- Two of these rails carry the load cell of a checkweigher across the top of its welded stand.
- Each spans between two side rails of 40 mm square tube, whose inner faces are 545 mm apart. The tops must be level.
- Two steel pads, 40 x 36 x 8 mm, are welded on top, 100 mm either side of the rail's middle. The cell's base is screwed down into them with M8 screws, whose tips come 0.4 mm out of the pads' undersides.
- Both ends are welded shut against the side rails.
- Load: cartons of 30 kg, and now and then a person who leans on the scale with 1000 N. Separate stops catch the conveyor's corners, but allow the full 1000 N on any one pad.
- Damp cloths every day, dry hall.
- Quantity: 400 a year.

The rail has to bridge 545 mm, lie level with its neighbours and leave room under two screws. I saw it from 40 x 40 x 1.5 mm tube in 304 stainless, the same height as the side rails, so tops and undersides line up. It is welded in and passivated with the stand.

- **Holes:** an 11 mm hole in the top wall lies under each pad, 100 mm from the middle. Without it, the M8 screw's tip would meet the tube before the base was clamped. The hole leaves 1.5 mm all round the screw.
- **Venting:** the same holes let hot air out while the ends are welded shut, so the rail needs no separate vent.
- **Strength:** the weakest section is at a hole. With 1000 N on that pad, the moment is 1000 x 172.5 x 372.5 / 545 = 118 000 N mm. Over the roughly 2240 mm³ left there, that is 53 N/mm², even without the pad's help. 304 yields at about 200.

The part in FreeCAD (millimetres):

```python
"""Bearer rail."""

import FreeCAD as App
import Part
from FreeCAD import Vector

BOTH = (-1, 1)
TUBE = 40
TUBE_WALL = 1.5
TUBE_R = 3
STAND_W = 625
BEARER_BOLT_X = 100
STUB_HOLE = 11


def drill(shape, places, d, depth):
    """Holes that go straight down from each place."""
    return shape.cut([Part.makeCylinder(d / 2, depth, p, Vector(0, 0, -1)) for p in places])


def rounded_bar(length, size, r):
    """A square bar along x, centred on the origin, with its long edges rounded."""
    bar = Part.makeBox(length, size, size, Vector(-length / 2, -size / 2, -size / 2))
    return bar.makeFillet(r, [e for e in bar.Edges if e.Length > size + 1])


def make_bearer_rail():
    """The holes under the pads make room for the tips of the base's screws, and vent the tube."""
    length = STAND_W - 2 * TUBE
    tube = rounded_bar(length, TUBE, TUBE_R).cut(
        rounded_bar(length, TUBE - 2 * TUBE_WALL, TUBE_R - TUBE_WALL))
    return drill(tube, [Vector(s * BEARER_BOLT_X, 0, TUBE / 2) for s in BOTH], STUB_HOLE, TUBE_WALL)


result = make_bearer_rail()
Part.show(result)
```
